This side member of a hand-cranked sausage stuffer ties the pivot of a meat cylinder to the gearbox above it, and carries 3 kN of pull when the outlet blocks. From its inner face, its centreline and the base's deck: M10 pins for the cylinder sit on the centreline at 130 and 537 mm, with 16 mm heads inside and an 11.2 mm fillet under each head, the load acting 2 mm inside the face; M8 gearbox bolts sit 8 mm forward at 630 and 721 mm; M5 cover screws sit 44 mm either side at 627.5 and 725.5 mm; M10 base bolts stand 22 mm outside the face, 44 mm either side. The covers are 114 mm deep and end at 741 mm, the cylinder's brackets swing past 0.8 mm from the inner face, and a tilt stop is welded to that face 32 to 53 mm behind the centreline, near the lower pin; 3,000 a year, washed daily.

Nothing but the pin heads and the tilt stop may stand inside, so the section is a channel with its 15 mm flanges turned outward. Laser cutting and folding 2.5 mm 304 sheet suits 3,000 a year and needs no special die.

The 114 mm web matches the covers. The pull acts about 4.7 mm from the section's centroid, which gives 3,000 × 4.7 = 14 Nm. Through the pivot hole the channel has a section modulus of about 300 mm³, so the flange tips see about 47 MPa in bending. Local bending around the pin still needs a test.

The foot folds outward into a toe 35 mm long, with two 11 mm holes for the base bolts. Its corners are welded to the flanges, so that the toe does not simply unfold. The two pin holes are countersunk to 11.5 mm inside, which lets the screw heads sit flat over their fillets.

CAD program (OpenSCAD, mm):

```openscad
// Left upright.

$fn = 96;

BASE_H = 25;
FOOT_H = 10;
DECK = FOOT_H + BASE_H;
DEPTH = 114;
TOP = 776;
UPRIGHT_T = 2.5;
FLANGE = 15;
FLANGE_R = 9;
TOE = 35;
TOE_W = 108;
TOE_R = 8;
TOE_BOLT_X = 22;
TOE_BOLT_Y = 44;
COVER_H = 129;
COVER_Z = TOP - COVER_H;
SCREW_Y = 44;
SCREW_PITCH = 98;
M5_CLEAR = 6;
M8_CLEAR = 9;
M10_CLEAR = 11;
PIN_CLEAR = 10.5;
PIVOT_Z = 165;
LATCH_Z = 572;
PIN_SINK = 11.5;  // this countersink clears the 11.2 mm fillet under the screw's head
FAST_Z = 722;
SEAT_BOLT_Y = -8;
SEAT_BOLT_Z = [34, -57];

t = UPRIGHT_T;
y = DEPTH / 2;
web = DEPTH - 4 * UPRIGHT_T;
eps = 0.01;

// points of a quarter arc from angle a to angle b
function arc(c, r, a, b) =
    let (n = $fn / 4)
    [for (i = [0:n]) let (w = a + (b - a) * i / n) c + r * [cos(w), sin(w)]];

module channel() {
    difference() {
        translate([0, 0, t])
            linear_extrude(TOP - DECK - t)
                polygon(concat(
                    [[-FLANGE, -y]],
                    arc([-2 * t, -web / 2], 2 * t, -90, 0),
                    arc([-2 * t, web / 2], 2 * t, 0, 90),
                    [[-FLANGE, y], [-FLANGE, y - t]],
                    arc([-2 * t, web / 2], t, 90, 0),
                    arc([-2 * t, -web / 2], t, 0, -90),
                    [[-FLANGE, t - y]]
                ));

        // rounded top corners of the flanges
        translate([-FLANGE, 0, TOP - DECK])
            rotate([90, 0, 0])
                linear_extrude(DEPTH + 2 * eps, center = true)
                    difference() {
                        translate([-eps, -FLANGE_R])
                            square(FLANGE_R + eps);
                        translate([FLANGE_R, -FLANGE_R])
                            circle(FLANGE_R);
                    }

        // room for the bend
        translate([-2 * t, -web / 2, 0])
            cube([4 * t, web, 3 * t]);
    }
}

module bend() {
    rotate([90, 0, 0])
        linear_extrude(web - 2 * t, center = true)
            polygon(concat(
                [[-4 * t, 0]],
                arc([-2 * t, 2 * t], 2 * t, -90, 0),
                [[0, 4 * t], [-t, 4 * t]],
                arc([-2 * t, 2 * t], t, 0, -90),
                [[-4 * t, t]]
            ));
}

// its corners are welded to the flanges; the beads are not drawn
module toe() {
    linear_extrude(t)
        difference() {
            hull() {
                for (s = [-1, 1])
                    translate([TOE_R - TOE, s * (TOE_W / 2 - TOE_R)])
                        circle(TOE_R);
                translate([TOE_R - TOE, -TOE_W / 2])
                    square([TOE - TOE_R - 3 * t, TOE_W]);
            }
            for (s = [-1, 1])
                translate([-TOE_BOLT_X, s * TOE_BOLT_Y])
                    circle(d = M10_CLEAR);
        }
}

// hole through the web
module web_hole(d) {
    translate([eps, 0, 0])
        rotate([0, -90, 0])
            cylinder(h = t + 2 * eps, d = d);
}

module pin_hole() {
    web_hole(PIN_CLEAR);
    // 90 degree countersink
    translate([eps, 0, 0])
        rotate([0, -90, 0])
            cylinder(h = PIN_SINK / 2 + eps, r1 = PIN_SINK / 2 + eps, r2 = 0);
}

difference() {
    union() {
        channel();
        bend();
        toe();
    }

    for (z = SEAT_BOLT_Z)
        translate([0, SEAT_BOLT_Y, FAST_Z + z - DECK])
            web_hole(M8_CLEAR);

    for (sy = [-1, 1], sz = [-1, 1])
        translate([0, sy * SCREW_Y, COVER_Z + COVER_H / 2 - DECK + sz * SCREW_PITCH / 2])
            web_hole(M5_CLEAR);

    for (z = [PIVOT_Z, LATCH_Z])
        translate([0, 0, z - DECK])
            pin_hole();
}
```
